- Links a finger lever to the pawl of a ratchet, so that both swing together by 15°.
- Heights from the top face of the part below, which holds a flush 9 mm bush, 10 mm long, in an 11 mm deep hole.
- Pawl: from 0.2 to 8.2 mm, with a D hole 9 mm across, its flat 2.5 mm from the axis and its corners rounded to 0.6 mm.
- Second 9 mm bush: from 9 to 19 mm.
- Finger lever: from 19.5 to 26.5 mm, same D hole, held by an M3 screw on the flat.
- It is pushed in from below, through pawl, bush and lever, and must not creep upward later.
- Load: 3.4 kN across the axis at the pawl; finger torque under 0.4 N m.
- Dust and damp at the upper end. 400 a year.

Everything slides on from one end, so a single flat runs from the pawl's underside to the top. Below it the shaft stays round for 9.2 mm. The step where the flat begins lies under the pawl and keeps the shaft from rising; the finger lever, clamped on the flat, keeps it from dropping.

The diameter is 8.94 mm for 0.06 mm of play in the bushes, and the flat lies 0.03 mm clear in the D holes. At 35.5 mm long it ends flush with the lever and 1 mm short of the lower bush's end.

Shear is light: 3.4 kN over two sections of at least 52 mm² is about 33 MPa. Bending governs. With each bush's push taken at the middle of its bearing length, the span is 18.5 mm and the moment within the 8 mm thick pawl 12.3 N m. Over the D section's 45 mm³, its least in any direction, that is about 270 MPa. Cold-drawn stainless 303 of this size yields at about 400 MPa and takes that; annealed bar, at about 200 MPa, could bend, so the bar must be ordered cold drawn. 303 also turns well and doesn't rust where it is exposed. The shaft is turned from bar and the flat milled afterwards, its long edges then rounded to 0.6 mm so that they clear the corners of the D holes. Both ends have 0.5 mm chamfers to enter the bushes.

The model, in CadQuery:

```python
"""Pawl shaft. Z = 0 is its lower end, 9 mm below the top face from which the brief gives heights."""

import math

import cadquery as cq

LEAD_IN = 0.5
RUN = 0.06  # running play, off the shaft
FLOAT = 0.2  # under the pawl
SHOE_T, HOUSING_H, CAP_T = 12, 47, 22
CAP_Z = SHOE_T + HOUSING_H
CAP_TOP = CAP_Z + CAP_T
PAWL_SHAFT_D, FLAT_AT, PAWL_SEAT = 9, 2.5, 9
FLAT_CORNER = 0.6  # where the flat meets the round
LEDGE_H = 19
RELEASE_T = 7
RELEASE_Z = CAP_TOP + LEDGE_H + 0.5
PAWL_SHAFT_L = RELEASE_Z + RELEASE_T - CAP_TOP + PAWL_SEAT


def top(z):
    return cq.Workplane("XY", origin=(0, 0, z))


def d_section(z, play):
    """The pawl shaft where it has its flat, or with no play the hole that takes it."""
    r = (PAWL_SHAFT_D - play) / 2
    y = FLAT_AT - play / 2
    x = math.sqrt(r**2 - y**2)
    return (
        top(z)
        .moveTo(-x, y)
        .threePointArc((0, -r), (x, y))
        .close()
        .extrude(PAWL_SHAFT_L)
        .edges("|Z")
        .fillet(FLAT_CORNER)
    )


flat = (
    top(PAWL_SEAT + FLOAT)
    .center(0, FLAT_AT / 2 + PAWL_SHAFT_D / 2)
    .rect(2 * PAWL_SHAFT_D, PAWL_SHAFT_D)
    .extrude(PAWL_SHAFT_L)
    .cut(d_section(PAWL_SEAT + FLOAT, RUN))
)

shaft = (
    cq.Workplane("XY")
    .circle((PAWL_SHAFT_D - RUN) / 2)
    .extrude(PAWL_SHAFT_L)
    .edges("%CIRCLE")
    .chamfer(LEAD_IN)
    .cut(flat)
)

result = shaft
```
